- Swinging arm that carries the tail fin of a toy fish.
- Datum: the face that its upright pivot pin stands on. The pin is a 4.76 mm tube with a collar, 5.86 mm across, up to 0.8 mm, and snap lips, 5.17 mm across, from 7.2 to 8.0 mm. Its friction ridges suit a 4.9 mm bore.
- The fin stands on an upright bar, 3.2 mm across and 12.8 mm long, 16 mm behind the pivot. The top 6 mm of the bar is in the fin, whose underside is 8.0 mm above the datum.
- With the arm straight back, a solid piece lies beneath it, from 4.3 to 19.7 mm behind the pivot. Its top is flat from 8 to 16 mm, 0.2 mm below the datum, and rounds down at both ends. A rail on each side of it, from 4.1 to 7.9 mm off the middle, is as high, and flat as far back as 16 mm.
- The arm turns all round. The bar must be gripped, but pull out by hand.
- A 25 N thumb pushes the fin on.
- 100,000 a year.

The pin settles the pivot end: a 4.9 mm hole with a recess, 6.2 mm across and 0.8 mm deep, at each face. One takes the collar, the other the lips. The arm is 7.8 mm thick, from 0.2 to 8.0 mm, so it clears the face below and the fin's root sits on its top.

Under the thumb the far end sinks 0.4 mm and rests on the piece beneath, which spares the pin. That holds to about 29° either side: at 30° the bar stands 16 × sin 30° = 8.0 mm off the middle, past the rail's edge at 7.9 mm. Further round, the thumb levers on the pin, so the fin goes on with the arm in line with the back.

The bar's socket is 6.8 mm deep over a 1 mm floor. Two ribs grip the bar, 0.08 mm tight. A slot runs from the middle pocket past the bar and right through, and stops behind a wall of 0.86 to 0.95 mm at the tip, so the two sides spring apart.

It is ABS, from a two-plate mould. Pockets from both faces leave a 1.3 mm web between the holes and keep the walls even.

The part in CadQuery (millimetres):

```python
"""Tail beam. Along x: the pivot's pin hole, a pocket, and the socket of the bar.
z = 0 is the middle of its thickness, 4.1 mm above the datum."""

import math

import cadquery as cq

MODULE, PLAY = 8, 0.2
BEAM_W = 7.4
BEAM_T = MODULE - PLAY
HOLE_D, RECESS_D, RECESS_H = 4.9, 6.2, 0.8           # pin hole
ARM, BAR_D = 1.8, 3.2                                # slot, and bar
WALL = 1.3
DRAFT = 0.6
EASE = 0.12
GRIP = 0.08
LAND = 2.4
RIB_W = 1
FLOOR_T = 1
HINGE = 2.75                                         # reach of the slot that ends at a thin wall, in a curved head
HEAD_W, HEAD_ARC = 0.9, 30                           # that head: its width, and degrees to each side
TAIL_ARM = 2 * MODULE


def head(plane, ease=0):
    """Outline of the slot's curved head, grown by ease on every side."""
    radius, half = HINGE - HEAD_W / 2, HEAD_W / 2 + ease
    c, s = math.cos(math.radians(HEAD_ARC)), math.sin(math.radians(HEAD_ARC))
    inner, outer = radius - half, radius + half
    tip_x, tip_y = radius * c - half * s, radius * s + half * c
    return (
        plane.moveTo(inner * c, -inner * s)
        .threePointArc((inner, 0), (inner * c, inner * s))
        .threePointArc((tip_x, tip_y), (outer * c, outer * s))
        .threePointArc((outer, 0), (outer * c, -outer * s))
        .threePointArc((tip_x, -tip_y), (inner * c, -inner * s))
        .close()
    )


def socket():
    """Cutter for the socket of the bar, along z from its floor.
    The ribs stand at +-y on a straight land, and the mouth is drafted. The slot runs on behind the floor."""
    mouth = MODULE - LAND

    ribs = (
        cq.Workplane("XY").rect(RIB_W, BAR_D + WALL).extrude(LAND)
        .cut(cq.Workplane("XY").circle((BAR_D - GRIP) / 2).extrude(LAND))
    )
    bore = cq.Workplane("XY").circle((BAR_D + EASE) / 2).extrude(LAND).cut(ribs)
    bore_mouth = (
        cq.Workplane("XY", origin=(0, 0, LAND))
        .circle((BAR_D + EASE) / 2)
        .extrude(mouth, taper=-DRAFT)
    )

    end = HINGE - HEAD_W / 2
    middle = (end - MODULE) / 2
    section = cq.Sketch().rect(MODULE + end, ARM + EASE).vertices().fillet(0.5)
    slot = cq.Workplane("XY", origin=(middle, 0, -MODULE)).placeSketch(section).extrude(MODULE + LAND)
    slot_mouth = cq.Workplane("XY", origin=(middle, 0, LAND)).placeSketch(section).extrude(mouth, taper=-DRAFT)

    hinge = head(cq.Workplane("XY", origin=(0, 0, -MODULE))).extrude(MODULE + LAND)
    hinge_mouth = head(
        head(cq.Workplane("XY", origin=(0, 0, LAND))).workplane(offset=mouth),
        mouth * math.tan(math.radians(DRAFT)),
    ).loft(ruled=True)

    return (
        bore.union(slot).union(hinge)
        .union(bore_mouth.union(slot_mouth).union(hinge_mouth))
    )


def pin_hole(thick=BEAM_T):
    """Cutter for the pivot's pin hole, with a recess at each mouth."""
    recess = (
        cq.Workplane("XY", origin=(0, 0, thick / 2))
        .circle(RECESS_D / 2)
        .extrude(-RECESS_H, taper=3)
    )
    hole = cq.Workplane("XY").circle(HOLE_D / 2).extrude(thick / 2, both=True)
    return hole.union(recess).union(recess.mirror("XY"))


near, far = RECESS_D / 2 + WALL, TAIL_ARM - BAR_D / 2 - WALL

# Pocket that cores the beam from both faces
pocket = (
    cq.Workplane("XY", origin=((near + far) / 2, 0, BEAM_T / 2))
    .placeSketch(cq.Sketch().rect(far - near, BEAM_W - 2 * WALL).vertices().fillet(1))
    .extrude((WALL - BEAM_T) / 2, taper=1)
)

beam = (
    cq.Workplane("XY")
    .center(TAIL_ARM / 2, 0)
    .slot2D(TAIL_ARM + BEAM_W, BEAM_W)
    .extrude(BEAM_T / 2, both=True, taper=DRAFT)
    .cut(pin_hole())
    .cut(pocket)
    .cut(pocket.mirror("XY"))
    .cut(socket().translate((TAIL_ARM, 0, FLOOR_T - BEAM_T / 2)))
)

result = beam
```
